The rigid track pods of a toy robot carry discs that look like road wheels. This one covers the front end of a pod, right over a hidden tyre. Depths are measured outward from the pod's panel.

- Recess in the pod (ABS): at the front an arc of 12.8 mm radius about the disc's axis, opening slightly outward; toward the rear it runs on, open.
- Panel: 1.8 mm thick, with a plain 6 mm hole on the disc's axis. The tyre turns 0.8 mm behind it, so nothing may stand out at the back.
- The pod's treads end at 4.0; the disc must not stand beyond them.
- It doesn't turn. Children will pick at its edge, and it must not come off.
- It must drop in at any angle, without trimming by hand.
- Two per toy, 200,000 a year.

A screw is out, because the tyre leaves no depth for a boss. So the disc gets a 5.8 mm peg, 1.7 mm long, which centres it in the hole and ends just inside the panel. Disc and pod are cemented; making both of ABS lets solvent do that over the whole flat back.

The disc is 25.2 mm across, which leaves 0.2 mm round the front: too little for a fingernail. On the open side the cement has to hold. Its rim stands 3.9 mm high, just under the treads. Inside, the floor drops to 1.3 mm with a raised ring and a hub, for the look of a wheel. The rim is solid and about 3 mm thick, so it sets the cooling time.

A gate on the edge would leave a stub that jams in the recess. I sink it in a notch 3 mm wide and 0.6 deep in the back edge, so no trimming is needed.

CAD program (CadQuery, mm):

```python
"""Front disc."""

import cadquery as cq

SHUT_DRAFT = 3  # on the edges of openings in which steel shuts on steel
GATE_ROOM, GATE_ROOM_WIDE, GATE_ROOM_HIGH = 0.6, 3, 1.2  # for the vestige of a gate
LARGE_DISC = 25.2
POD_PANEL = 37
POD_OUT = 41
POD_WALL = 1.8
POD_BOSS = 6

LARGE_RINGS = [(7.7, 1.3), (7.3, 2.5), (5.7, 2.9), (5.2, 1.5), (4, 1.5)]
PEG_HUB = [(2.6, 1.3), (0, 1.3), (0, 0.1 - POD_WALL), (POD_BOSS / 2 - 0.12, 0.1 - POD_WALL), (POD_BOSS / 2 - 0.1, 0)]


def gate_recess(d, grow=0.0, long=2):
    """The notch in the back edge of a disc that sinks its gate, so that it clears the pod's rim however it is turned."""
    half = GATE_ROOM_WIDE / 2 + grow
    return (
        cq.Workplane("XY")
        .center(0, (GATE_ROOM + grow - long - d) / 2)
        .rect(2 * half, GATE_ROOM + grow + long)
        .extrude(GATE_ROOM_HIGH, taper=SHUT_DRAFT)
    )


d = LARGE_DISC
rings = LARGE_RINGS
hub = PEG_HUB

r, top = d / 2, POD_OUT - POD_PANEL - 0.1
result = (
    cq.Workplane("XZ")
    .polyline([(r, 0), (r - 0.08, top - 0.5), (r - 0.5, top), (r - 2.6, top), (r - 2.9, top - 0.3), (r - 3.1, 1.3), *rings, (3.85, 3.2), (3.55, 3.5), (2.95, 3.5), (2.7, 3.2), *hub])
    .close()
    .revolve(360, (0, 0, 0), (0, 1, 0))
    .cut(gate_recess(d))
)
```
